A motor's holding brake needs its fixed friction face. Six springs press a disc, 75 mm across, on it with 530 N, and it takes half of the 12 N m braking torque. The disc's other face is worked from 55 mm across outward. All positions are from the shaft's axis.

- Three M5 screws at radius 42.5, at 0, 120 and 240°, hold the plate on spacers 9 mm across. The spacers' length sets a 0.25 mm air gap, so the plate must be flat.
- Three more M5 screws, with heads of 8.5 mm, sit deeper in the brake at the same radius, at 60, 180 and 300°. They must go in and be turned with the brake closed.
- A toothed hub 52 mm across turns through the middle.
- A small socket on the plate's outer face needs an M3 screw at radius 43.5, at 90°.
- The housing's bore is 98 mm.

We need 1,200 a year.

It is a flat ring with holes, so it is laser cut from mild steel S235, with no die to pay for. Both faces are then ground, because any bow would come off the 0.25 mm air gap.

The ring is 97 mm across, half a millimetre clear of the housing all round. Its 56 mm bore leaves 2 mm round the hub. The disc rests on it from 56 to 75 mm, at 530 / 1,955 = 0.27 MPa, and that face nearly matches the one on the disc's other side.

Three 5.5 mm holes take the screws that hold it. Between them, three notches 10 mm wide and open to the rim let the deeper screws' heads and the key pass, so the brake stays closed while it is fitted.

The plate is 4.5 mm thick, which also gives the socket's M3 screw a full thread straight in the steel.

The model, in CadQuery:

```python
"""Brake end plate."""

import math
import cadquery as cq

CLEAR = {3: 3.4, 4: 4.5, 5: 5.5, 6: 6.6}
BRAKE_R = 42.5
BRAKE_SCREW_ANGLES = (0, 120, 240)
BEARING_SCREW_ANGLES, ACCESS_W = (60, 180, 300), 10  # three deeper screws draw the closed brake on to the motor's bearing; the plate is notched for their heads
END_PLATE_T, END_PLATE_D, END_PLATE_BORE = 4.5, 97, 56
BRAKE_SOCKET_AT = (0, 35.5)
BRAKE_EAR = 8


def polar(radius, angle):
    return radius * math.cos(math.radians(angle)), radius * math.sin(math.radians(angle))


def ring_of(radius, angles):
    return [polar(radius, angle) for angle in angles]


BRAKE_SCREWS = ring_of(BRAKE_R, BRAKE_SCREW_ANGLES)
BRAKE_SOCKET_SCREW = (BRAKE_SOCKET_AT[0], BRAKE_SOCKET_AT[1] + BRAKE_EAR)


def notched_ring(d, bore, notches, t):
    """notches: the width of each, by its angle; they are open to the rim."""
    ring = cq.Workplane("XY").circle(d / 2).circle(bore / 2).extrude(t)
    for angle, width in notches.items():
        notch = cq.Workplane("XY").moveTo(*polar(BRAKE_R + width, angle)).slot2D(3 * width, width, angle).extrude(t)
        ring = ring.cut(notch)

    def at_notch_mouth(edge):
        c = edge.Center()
        return abs(math.hypot(c.x, c.y) - d / 2) < 1e-3 and c.x < d / 2 - 1e-3

    return ring.edges("|Z").filter(at_notch_mouth).fillet(1)


ACCESS_NOTCHES = dict.fromkeys(BEARING_SCREW_ANGLES, ACCESS_W)

plate = (
    notched_ring(END_PLATE_D, END_PLATE_BORE, ACCESS_NOTCHES, END_PLATE_T)
    .faces(">Z")
    .workplane(origin=(0, 0, 0))
    .pushPoints(BRAKE_SCREWS)
    .hole(CLEAR[5])
    .pushPoints([BRAKE_SOCKET_SCREW])
    .hole(3)
)

result = plate
```
